Each suction cup of a gripper hangs from the beam by a hollow fastener, which also carries its air. Datum: the beam's underside, z up.

- Thread in the beam: M8 x 1, from z 1.2 to 9.
- A metal flange, 2 mm thick with an 8.3 mm hole, lies against the beam. Below it comes the cup's silicone neck, 3 mm thick, bore 9.6 mm. The neck must be squeezed by about a sixth, however hard the joint is tightened.
- The cup is 22.4 mm wide inside. Nothing may reach below z -11, where the cup's foot rises.
- The tip, at z 7.5, carries a pressed-in filter, 5 mm across and 2.5 mm high.
- Fitted from below with a key that passes an 8.7 mm hole.
- Load up to 19 N; air 13 l/min. 13,800 a year.

Rubber under a plain screw head would set the clamping force and then creep. I give the stem a shoulder that lands on the metal flange at z -2. The neck below it is 10 mm across and 2.5 mm long, so 3 mm of silicone is always squeezed 17%. The head is 18 mm across, which spreads that grip.

All but the key's socket is round about one axis, so the stem is turned from 6061-T6 bar in one chucking, then broached and anodised.

Tightened to 2 N m, the thread pulls 2/(0.2 x 0.008) = 1,250 N. The most stressed section, the 6.5 mm relief round the 3.9 mm bore, has 21 mm² and sees 59 MPa, well within the alloy. The bore passes 13 l/min at 18 m/s, a loss of about 0.2 kPa. It is also the pilot for a 4 mm hexagon socket, 5 mm deep. A 4.9 mm seat in the tip grips the filter by 0.1 mm.

The model, in CadQuery:

```python
"""Cup stem. The bore ends in a hexagon socket, which a key reaches from below."""

import math

import cadquery as cq

M8X1 = dict(d=8, pitch=1, core=7, clear=8.3)
BREAK = 0.3
STEM_FLANGE_T = 2
STEM_THREAD = 7.5
STEM_BORE, STEM_KEY, STEM_SOCKET = 3.9, 4, 5
STEM_CHAMFER = 0.5
RELIEF_D, RELIEF_W = 6.5, 1.5
NECK_D, NECK_H = 10, 2.5
HEAD_D, HEAD_H = 18, 3
FILTER_D = 5
FILTER_H = 2.5
FILTER_LEAD = 0.2
FILTER_PRESS = 0.1  # its thin drawn rim gives so much

STEM_NECK = -STEM_FLANGE_T - NECK_H
STEM_FOOT = STEM_NECK - HEAD_H
FILTER_SEAT = FILTER_D - FILTER_PRESS

major, seat = M8X1["d"] / 2, FILTER_SEAT / 2
stem = (
    cq.Workplane("XZ")
    .polyline([
        (STEM_BORE / 2, STEM_FOOT), (HEAD_D / 2 - STEM_CHAMFER, STEM_FOOT), (HEAD_D / 2, STEM_FOOT + STEM_CHAMFER),
        (HEAD_D / 2, STEM_NECK - BREAK), (HEAD_D / 2 - BREAK, STEM_NECK), (NECK_D / 2, STEM_NECK),
        (NECK_D / 2, -STEM_FLANGE_T - BREAK), (NECK_D / 2 - BREAK, -STEM_FLANGE_T), (major, -STEM_FLANGE_T), (major, 0),
        (RELIEF_D / 2, 0), (RELIEF_D / 2, RELIEF_W), (major, RELIEF_W), (major, STEM_THREAD - STEM_CHAMFER), (major - STEM_CHAMFER, STEM_THREAD),
        (seat + FILTER_LEAD, STEM_THREAD), (seat, STEM_THREAD - FILTER_LEAD), (seat, STEM_THREAD - FILTER_H), (STEM_BORE / 2, STEM_THREAD - FILTER_H),
    ])
    .close()
    .revolve(360, (0, 0, 0), (0, 1, 0))
)
socket = (
    cq.Workplane("XY")
    .workplane(offset=STEM_FOOT)
    .polygon(6, STEM_KEY / math.cos(math.pi / 6))
    .extrude(STEM_SOCKET)
)

result = stem.cut(socket)
```
